Each tail rotor blade of our helicopter hangs on one 5 mm fitted bolt between the cheeks of a metal fork. The blade's root is glass-epoxy, 6 mm thick and 18 mm wide, with a 7.6 mm hole. The fork is 12.1 mm wide inside. We need something that lines the hole and takes up the space at both sides, so that the blade stays central and can still swing on its bolt.

Measured from the root's mid-plane, the root's faces are at 3 mm and the fork's cheeks at 6.05 mm. The blade pulls outward with 1.1 kN in normal flight and 1.6 kN at 120% speed. Parts are bonded into the root with epoxy. Rain and exhaust reach them. With two blades an aircraft, that is 80 blades a year.

A bush with a flange, entered from each face, does both jobs with one part number. The 7.5 mm spigot goes 2.9 mm into the root, and leaves 0.05 mm all round for the epoxy. Two spigots nearly meet in the middle, 0.2 mm apart.

The flange is 10 mm in diameter and ends 6.03 mm from the mid-plane. A pair so fills the 12.1 mm fork with 0.04 mm to spare, enough for the blade to swing but not to rattle.

At 1.6 kN the spigots press on the glass with 1,600 / (7.5 × 5.8) = 37 MPa. The bolt bears on nearly the full width of the fork, at 1,600 / (5 × 11.9) = 27 MPa.

The bush is turned from 303 stainless, which cuts cleanly at this size and needs no coating that would upset the 5 mm bore.

CAD program (CadQuery, mm):

```python
"""Tail root bush."""

import cadquery as cq

MR126 = (6, 12, 4)
TAIL_ROOT_BUSH = (5, 7.5, 10)
TAIL_ROOT_T = 6
SLIP = 0.02  # the play of a seat that slides, or is bonded with retaining compound

TAIL_FORK = (MR126[1] + 0.1, 21, 3)


def root_bush(bush, root_t, fork, edge=0.2):
    """One is bonded into each face of the root; their flanges fill the fork. z = 0 is the root's middle."""
    (bore, spigot, flange), face = bush, fork[0] / 2 - SLIP
    head = (
        cq.Workplane("XY", origin=(0, 0, root_t / 2))
        .circle(flange / 2)
        .extrude(face - root_t / 2)
        .edges("%CIRCLE")
        .chamfer(edge)
    )
    shank = (
        cq.Workplane("XY", origin=(0, 0, 0.1))
        .circle(spigot / 2)
        .extrude(root_t / 2 - 0.1)
        .faces("<Z")
        .edges()
        .chamfer(edge)
    )
    return (
        head.union(shank)
        .faces(">Z")
        .workplane(origin=(0, 0, face))
        .hole(bore)
        .edges("%CIRCLE")
        .edges(cq.selectors.RadiusNthSelector(0))
        .chamfer(edge)
    )


result = root_bush(TAIL_ROOT_BUSH, TAIL_ROOT_T, TAIL_FORK)
```
